- Static seal between a pool robot's dry motor box and its cover.
- It lies in a groove in the box's flange, 3.8 mm wide and 2.3 mm deep.
- The groove's centre line is a rectangle of 105.8 x 205.8 mm with corners of 8.9 mm radius.
- The cover is flat; sixteen screws pull it down until the plastic faces touch.
- Water at 2.5 m outside (24.5 kPa), air inside.
- The box may be opened for repair and closed again on the same seal.
- Plastic flanges: keep the closing force low.
- 60,000 a year.

A round cord is gentler on plastic flanges than a flat strip, since it starts with a narrow line of contact. At 3 mm across it stands 0.7 mm above the groove, so closing the cover squeezes it by 0.7 / 3 = 23%. The touching faces set that squeeze, whatever the screws do.

Rubber hardly changes its volume, so the groove must have room for it. The cord's section is 7.1 mm² and the groove's 8.7 mm². At 81% full, the cord can spread sideways without forcing the flange apart.

Silicone is soft and springs back after a long time under load, which suits reopening. The loop is about 608 mm long and is compression moulded in one piece, because a glued butt joint would be the likeliest leak. The mould parts at the cord's middle. Its flash therefore lies at the sides, and the top and bottom lines that seal stay clean.

The part in build123d (millimetres):

```python
"""Gasket."""

from math import atan2, cos, tan
from build123d import *

BOX_X = -31
BOX_LENGTH = 104
BOX_HALF = 102
BOX_CORNER = 8
CORD = 3


def outline(corners, z=0, grow=0):
    """A wire at height z round counter-clockwise corners (x, y, radius), grown outward."""
    points, edges, ends = [Vector(c[0], c[1], z) for c in corners], [], []
    for k, corner in enumerate(corners):
        a, b = (points[k] - points[k - 1]).normalized(), (points[(k + 1) % len(points)] - points[k]).normalized()
        turn, out = atan2(a.cross(b).Z, a.dot(b)), Vector(a.Y + b.Y, -a.X - b.X).normalized()
        tip = points[k] + out * grow / cos(turn / 2)
        r = max(corner[2] + (grow if turn > 0 else -grow), 0.3) if len(corner) > 2 and corner[2] else 0
        reach = r * tan(abs(turn) / 2)
        ends.append((tip - a * reach, tip + (b - a).normalized() * r * (1 / cos(turn / 2) - 1) if r else None, tip + b * reach))
    for k, (start, middle, end) in enumerate(ends):
        if middle is not None:
            edges.append(Edge.make_three_point_arc(start, middle, end))
        edges.append(Edge.make_line(end, ends[(k + 1) % len(ends)][0]))
    return Wire(edges)


def oblong(length, width, r=0, at=(0, 0)):
    return [(at[0] + a * length / 2, at[1] + b * width / 2, r) for a, b in ((-1, -1), (1, -1), (1, 1), (-1, 1))]


def box_plan():
    return oblong(BOX_LENGTH, 2 * BOX_HALF, BOX_CORNER, (BOX_X, 0))


CORD_GROW = 0.9  # the gasket's line lies this far outside the box's foot

with BuildPart() as gasket:
    line = outline(box_plan(), 0, CORD_GROW)
    with BuildSketch(Plane(line @ 0, x_dir=(0, 0, 1), z_dir=line % 0)):
        Circle(CORD / 2)
    sweep(path=line)

result = gasket.part
```
